We need 2,000 plates a year to close and shield one end of an aluminium controller housing, 100 x 50 mm, used in dry rooms and wiped with alcohol. Seen from outside, from the middle of the bottom edge, the housing has tapped M3 holes at x 0 and ±44, z 3.4 and 46.6, and slots 7.5 mm wide and 5 mm deep at x ±31.9, top and bottom, which must stay open at the end; both those faces must seat flat on other metal. Behind the plate sit a 9-way D-sub socket at (28, 16.2), its shell 18.1 x 9.7 mm at the root, with 4-40 locking posts 25 mm apart, 4.75 mm across flats, a height that varies by 0.4 mm either way and a 100 N push from its plug, and three 1.9 mm LEDs at x 8, z 14, 17 and 20.

A flat plate with many openings suits laser cutting, which needs no tool. I use 1.5 mm aluminium 5052-H32, which conducts and so carries the shield across the end.

The outline is 49.4 mm high, 0.3 mm short at top and bottom, so the housing's faces seat first. Notches 8 mm wide leave the slots open. The socket's window is 20 x 11.4 mm, and its posts pass through upright slots, 3.8 x 3.2 mm, that allow for the varying height. Each post passes up to 50 N of the plug's push to the plate.

That leaves a web of only 0.9 mm between window and slot, which I accept so that the shell has 0.95 mm of room at each side. The M3 screws are countersunk to 5.9 mm, 0.15 mm from the plate's edge, so the largest heads stand 0.2 mm proud. The LED holes are 2.2 mm.

CAD program (FreeCAD, mm):

```python
"""Front plate, drawn lying on its inner face: x is as in the brief, the brief's z is y here, and z runs outward."""

import FreeCAD as App
import Part
from FreeCAD import Vector

WIDTH = 100
HEIGHT = 50
CORNER = 2
PLATE, PLATE_SHORT = 1.5, 0.3  # the plates end short of the slotted faces, so that these seat flat
WALL = 3
SLOT_PITCH = 63.8
SLOT_DEPTH = 5
NOTCH, EDGE = 8, 0.4
CHANNEL_PITCH = 44
CHANNEL_INSET = 3.4
CHANNEL_MOUTH = 3.8
CASE_SCREWS = [(x, z) for z in (CHANNEL_INSET, HEIGHT - CHANNEL_INSET) for x in (-CHANNEL_PITCH, 0, CHANNEL_PITCH)]
M3_CLOSE = 3.2
COUNTERSINK = 5.9  # as wide as the plates' edges allow
SPREADER_T = 8
BOARD = 1.6
POWER_Z = WALL + SPREADER_T
POWER_TOP = POWER_Z + BOARD
POST_PITCH = {9: 25, 15: 33.3}
WINDOW_W = {9: 20, 15: 27.2}
WINDOW_H = 11.4
DSUB_AXIS = {9: 3.6, 15: 6.3}
POST_SLOT = 3.8  # upright slots under the posts take up the height of the board stack
X1 = (28, POWER_TOP + DSUB_AXIS[9])
LED_X = 8
LED_Z = 14
LED_PITCH = 3
LED_HOLE = 2.2
LEDS = [(LED_X, LED_Z + level * LED_PITCH) for level in range(3)]


def posts(count, at=(0, 0)):
    return [(at[0] + side * POST_PITCH[count] / 2, at[1]) for side in (-1, 1)]


def rounded_rectangle(width, height, radius, at):
    """A face with rounded corners, centred on a point."""
    x, y = width / 2, height / 2
    a, b = x - radius, y - radius
    d = radius * 0.5 ** 0.5
    edges = [
        Part.LineSegment(Vector(-a, -y, 0), Vector(a, -y, 0)),
        Part.Arc(Vector(a, -y, 0), Vector(a + d, -b - d, 0), Vector(x, -b, 0)),
        Part.LineSegment(Vector(x, -b, 0), Vector(x, b, 0)),
        Part.Arc(Vector(x, b, 0), Vector(a + d, b + d, 0), Vector(a, y, 0)),
        Part.LineSegment(Vector(a, y, 0), Vector(-a, y, 0)),
        Part.Arc(Vector(-a, y, 0), Vector(-a - d, b + d, 0), Vector(-x, b, 0)),
        Part.LineSegment(Vector(-x, b, 0), Vector(-x, -b, 0)),
        Part.Arc(Vector(-x, -b, 0), Vector(-a - d, -b - d, 0), Vector(-a, -y, 0)),
    ]
    face = Part.Face(Part.Wire([e.toShape() for e in edges]))
    return face.translated(Vector(at[0], at[1], 0))


def upright_slot(length, width, at):
    """A face with round ends above and below, centred on a point."""
    r = width / 2
    b = length / 2 - r
    edges = [
        Part.LineSegment(Vector(r, -b, 0), Vector(r, b, 0)),
        Part.Arc(Vector(r, b, 0), Vector(0, b + r, 0), Vector(-r, b, 0)),
        Part.LineSegment(Vector(-r, b, 0), Vector(-r, -b, 0)),
        Part.Arc(Vector(-r, -b, 0), Vector(0, -b - r, 0), Vector(r, -b, 0)),
    ]
    face = Part.Face(Part.Wire([e.toShape() for e in edges]))
    return face.translated(Vector(at[0], at[1], 0))


def plate_blank(sockets):
    """An end plate's outline with the windows and post holes of its D-sub sockets."""
    blank = rounded_rectangle(WIDTH, HEIGHT - 2 * PLATE_SHORT, CORNER, (0, HEIGHT / 2))
    openings = [
        rounded_rectangle(NOTCH, 2 * SLOT_DEPTH, EDGE, (x, y))
        for x in (-SLOT_PITCH / 2, SLOT_PITCH / 2)
        for y in (0, HEIGHT)
    ]
    for count, at in sockets:
        openings.append(rounded_rectangle(WINDOW_W[count], WINDOW_H, EDGE, at))
        openings += [upright_slot(POST_SLOT, M3_CLOSE, post) for post in posts(count, at)]
    return blank.cut(openings).Faces[0]


def front_blank():
    return plate_blank([(9, X1)])


part = front_blank().extrude(Vector(0, 0, PLATE))

holes = [Part.makeCylinder(CHANNEL_MOUTH / 2, PLATE + 2, Vector(x, y, -1)) for x, y in CASE_SCREWS]
holes += [Part.makeCylinder(LED_HOLE / 2, PLATE + 2, Vector(x, y, -1)) for x, y in LEDS]
part = part.cut(holes)

# 90 degree countersinks, as deep to the tip as their radius
sink = COUNTERSINK / 2
part = part.cut([Part.makeCone(0, sink, sink, Vector(x, y, PLATE - sink)) for x, y in CASE_SCREWS])

result = part
Part.show(result)
```
